In the base of a delivery robot a 4 kg battery, 104 mm wide, 172 long and 144 high, its edges rounded 4 mm, stands between two steel channels and must slide out to the rear for a change. Taking the chassis' upper face and the robot's centre as datum (y to the rear), the channels' floors are 4.76 mm thick and begin at y ±82, the battery reaches from y −75 to y 97, and the chassis has M5 threads at (±67, ±20); two hold-down straps with feet 60 mm wide, reaching out to x ±76, lie on this part and share those screws. It must carry the battery and stop it toward the front against a 120 N jolt, stay within 100 mm of the centreline to clear the wheels, and is needed 1,000 times a year.

The battery rests partly on this part and partly on the rear channel, and slides from one to the other, so the two must be level. That fixes the thickness at 4.76 mm, the channel's own; strength would ask for much less.

It is laser-cut S235 with one bend, painted black. The main strip is 96 mm wide and 162 mm long, which leaves 1 mm to each channel. At the front it turns up into a 30 mm lip, 1.2 mm from the battery. The bend, 5 mm in radius inside, reaches back to y −71.2, just short of the battery's flat underside, which begins at y −71 behind its rounded edge. A 120 N jolt at the lip's edge bends it with 120 × 30 / 362 mm³ = 10 MPa. The rear stays open.

Two side arms, 60 mm wide, make it a cross, 152 mm over all, and lie under the straps' feet; 5.5 mm holes let the same M5 screws clamp strap and tray to the chassis. The inner corners are rounded 10 mm.

The model, in build123d:

```python
"""Battery tray. Open at the back, and level with the channels' floors."""

import math
from build123d import *

def four(x, y):
    return [(a * x, b * y) for b in (-1, 1) for a in (-1, 1)]


UP = (0, 0, 1)
RIGHT = (1, 0, 0)
AFT = (0, 1, 0)
PLATE = 3.04
SHEET = 1.9
HEAVY = 4.76
BEND_R = {PLATE: 4, SHEET: 2, HEAVY: 5}
CLEAR = {3: 3.4, 4: 4.5, 5: 5.5, 6: 6.6}
BRIDGE_Y = (82, 184)
BATTERY = (104, 172, 144)
STRAP_W = 60
STRAP_SCREWS = four(67, 20)
BATTERY_LIP = 30
STRAP_TOE = 76
STANDING = (Align.CENTER, Align.CENTER, Align.MIN)


def facing(point, way, across=None):
    """The place at point whose z runs along way."""
    return Plane(point, x_dir=across or (AFT if abs(way[0]) > 0.9 else RIGHT), z_dir=way).location


def studs(points, way, d, length, mode=Mode.ADD):
    with Locations(*[facing(p, way) for p in points]):
        Cylinder(d / 2, length, align=STANDING, mode=mode)


def holes(points, way, d, depth):
    studs(points, way, d, depth, Mode.SUBTRACT)


def figure(points, plane=Plane.XY):
    """A face through corners (u, v) or (u, v, radius) on a plane."""
    with BuildSketch() as sketch:
        corners = [p[:2] for p in points]
        turning = sum(a[0] * b[1] - a[1] * b[0] for a, b in zip(corners, corners[1:] + corners[:1]))
        Polygon(*(corners if turning > 0 else corners[::-1]), align=None)
        for u, v, radius in (p for p in points if len(p) == 3):
            fillet(sketch.vertices().sort_by_distance((u, v, 0))[0], radius)
    return plane * sketch.sketch.face()


def rounded(w, h, r, place):
    with BuildSketch() as sketch:
        RectangleRounded(w, h, r)
    return place * sketch.sketch.face()


def strip(path, t, plane, width, radius=None):
    """Bent sheet: path is one of its faces in plane, the metal lies to the left of it, and width is centred on the plane."""
    r = radius or BEND_R[t]
    ways = [(Vector(b) - Vector(a)).normalized() for a, b in zip(path, path[1:])]
    near, far = [], []
    for p, a, b in zip(path, ways[:1] + ways, ways + ways[-1:]):
        q = Vector(p) + Vector(-a.Y - b.Y, a.X + b.X) * (t / (1 + a.dot(b)))
        turn = a.cross(b).Z
        near.append((*p, r + t * (turn > 0)) if abs(turn) > 1e-6 else p)
        far.append((q.X, q.Y, r + t * (turn < 0)) if abs(turn) > 1e-6 else (q.X, q.Y))
    extrude(figure(near + far[::-1], plane.offset(-width / 2)), amount=width, dir=plane.z_dir)


def pierce(points, d, t):
    """Holes through a level sheet whose underside is z = 0."""
    holes([(p[0], p[1], 0) for p in points], UP, d, t)


lip, half = BRIDGE_Y[0] - 1, BATTERY[0] / 2 - 4
with BuildPart() as tray:
    strip([(-lip, BATTERY_LIP), (-lip, 0), (lip, 0)], HEAVY, Plane.YZ, 2 * half)
    extrude(rounded(2 * STRAP_TOE, STRAP_W, 4, Pos()), amount=HEAVY)
    fillet([e for e in tray.edges().filter_by(Axis.Z) if math.isclose(abs(e.center().X), half) and abs(e.center().Y) < STRAP_W], 10)
    pierce(STRAP_SCREWS, CLEAR[5], HEAVY)

result = tray.part
```
